- Top end piece of a dropout fuseholder. It seats the fuse link, takes the screwed cap and gives the crew's hook stick a place to pull.
- Datum: the upper end of the glass-epoxy fuse tube, on its axis. The tube is 25.4 mm outside with a 12.7 mm bore. Its arc-quenching lining, 17 mm across, must not be pierced.
- Link: buttonhead, 19 mm button, seated 27.5 mm above the datum; its 9 mm sheath hangs down the bore.
- Cap: M22 × 1.5, 15 mm deep inside, 12.5 mm of it tapped.
- Stick: 25 mm clear opening, 200 N pull forward. The holder turns about a hinge 255 mm below the datum; the contact holds the cap with about 70 N, 27 mm above it. Opening may take 200 N at most.
- Two fixed hooks, 37.5 mm apart, flank it 4 mm below the datum.
- Outdoors, -40 to 55 °C; 100,000 a year.

Socket, threaded neck and pull ring in one piece suit investment casting. CuAl10 bronze takes the thread and the weather without a coating.

- **Ring:** 30 mm clear in 5 mm wire, its centre 214 mm above the hinge. Opening takes 70 × 282 / 214 = 92 N before friction. At 200 N the wire bends with about 200 × 17.5 / π = 1.1 N·m, or 91 MPa.
- **Web:** 2.5 mm thick with 4.2 mm beads along its edges, which stiffen it with little metal.
- **Neck:** the end is turned to a 19 mm flat seat round the 12.7 mm bore, to match the button. A plain 20 mm pilot leads the cap onto the thread.
- **Socket:** 25.7 mm bore, which leaves 0.15 mm of glue all round; the tube enters 30.5 mm.
- **Pin bosses:** two 3 mm pins back up the glue. They are 8 mm long and end 9 mm from the axis, short of the lining at 8.5 mm.
- **Side pads:** 32.6 mm across, 2.4 mm from each hook.

The model, in OpenSCAD:

```openscad
// Upper ferrule. Origin on the tube's axis at the shoulder, 4.5 mm above the
// datum; y points down the tube. TUBE_TOP and SHOULDER_Y count from the hinge.

$fn = 96;

TUBE_D = 25.4;
TUBE_TOP = -255;
BORE = 12.7;
GLUE = 0.15;
SOCKET_GAP = 0.5;
FERRULE_D = 32;
BOSS_Z = 17;
PIN_D = 3;
SHOULDER_Y = -259.5;
UPPER_L = 35;
UPPER_PIN = 25;
UPPER_BOSS_D = 13;
PAD = [12, 12, 32.6];
NECK_D = 20;
NECK_L = 23;
NECK_PLAIN = 8.5;
NECK_PILOT = 3.5;
CAP_THREAD = 22;
RING_AT = [-46, 45.5];
RING_R = 17.5;
RING_WIRE = 5;
WEB_T = 2.5;
BEAD_D = 4.2;
WEB = [[-14, 3], [-34.5, 32], [-29, 41], [-25, 35], [-14, 33]];

NECK_FILLET = 0.4;
TOP_FILLET = 1.5;
SOCKET_FLOOR = TUBE_TOP - SHOULDER_Y - SOCKET_GAP;
socket = TUBE_D / 2 + GLUE;
eps = 0.01;

// Points on an arc from angle a to angle b.
function arc(centre, r, a, b, steps = 16) =
    [for (i = [0 : steps])
        let (t = a + (b - a) * i / steps)
        centre + r * [cos(t), sin(t)]];

NECK = [
    [NECK_D / 2 - 0.5, -NECK_L],
    [NECK_D / 2, 0.5 - NECK_L],
    [NECK_D / 2, NECK_PILOT - NECK_L],
    [CAP_THREAD / 2, NECK_PILOT + 1 - NECK_L],
    [CAP_THREAD / 2, -NECK_PLAIN - 1],
    [NECK_D / 2, -NECK_PLAIN],
    each arc([NECK_D / 2 + NECK_FILLET, -NECK_FILLET], NECK_FILLET, 180, 90)
];

// Turns z toward +y, from a given y.
module across(y) {
    translate([0, y, 0]) rotate([-90, 0, 0]) children();
}

// A round bar from a to b in the XY plane, with flat ends.
module bead(a, b) {
    way = b - a;
    translate([a[0], a[1], 0])
        rotate([0, 90, atan2(way[1], way[0])])
            cylinder(d = BEAD_D, h = norm(way), $fn = 48);
}

module ring() {
    translate([RING_AT[0], RING_AT[1], 0])
        rotate_extrude()
            translate([RING_R, 0]) circle(d = RING_WIRE, $fn = 48);
}

module web() {
    linear_extrude(WEB_T, center = true) polygon(WEB);
    bead(WEB[0], WEB[1]);
    bead(WEB[4], WEB[3]);
    bead(WEB[3], WEB[2]);
    translate([WEB[3][0], WEB[3][1], 0])
        sphere(BEAD_D / 2 + 0.1, $fn = 48);
}

module body() {
    across(0)
        rotate_extrude()
            polygon([
                [0, -NECK_L],
                each NECK,
                [FERRULE_D / 2, 0],
                each arc([FERRULE_D / 2 - TOP_FILLET, UPPER_L - TOP_FILLET], TOP_FILLET, 0, 90),
                [0, UPPER_L]
            ]);
}

difference() {
    union() {
        ring();
        web();
        body();
        translate([0, UPPER_PIN, 0])
            cylinder(d = UPPER_BOSS_D, h = 2 * BOSS_Z, center = true);
        translate([0, PAD[1] / 2 + 2.5, 0])
            cube(PAD, center = true);
    }
    across(SOCKET_FLOOR) cylinder(r = socket, h = UPPER_L);
    across(-NECK_L - eps) cylinder(d = BORE, h = UPPER_L + eps);
    translate([0, UPPER_PIN, 0])
        cylinder(d = PIN_D, h = 2 * BOSS_Z + 2 * eps, center = true);
}
```
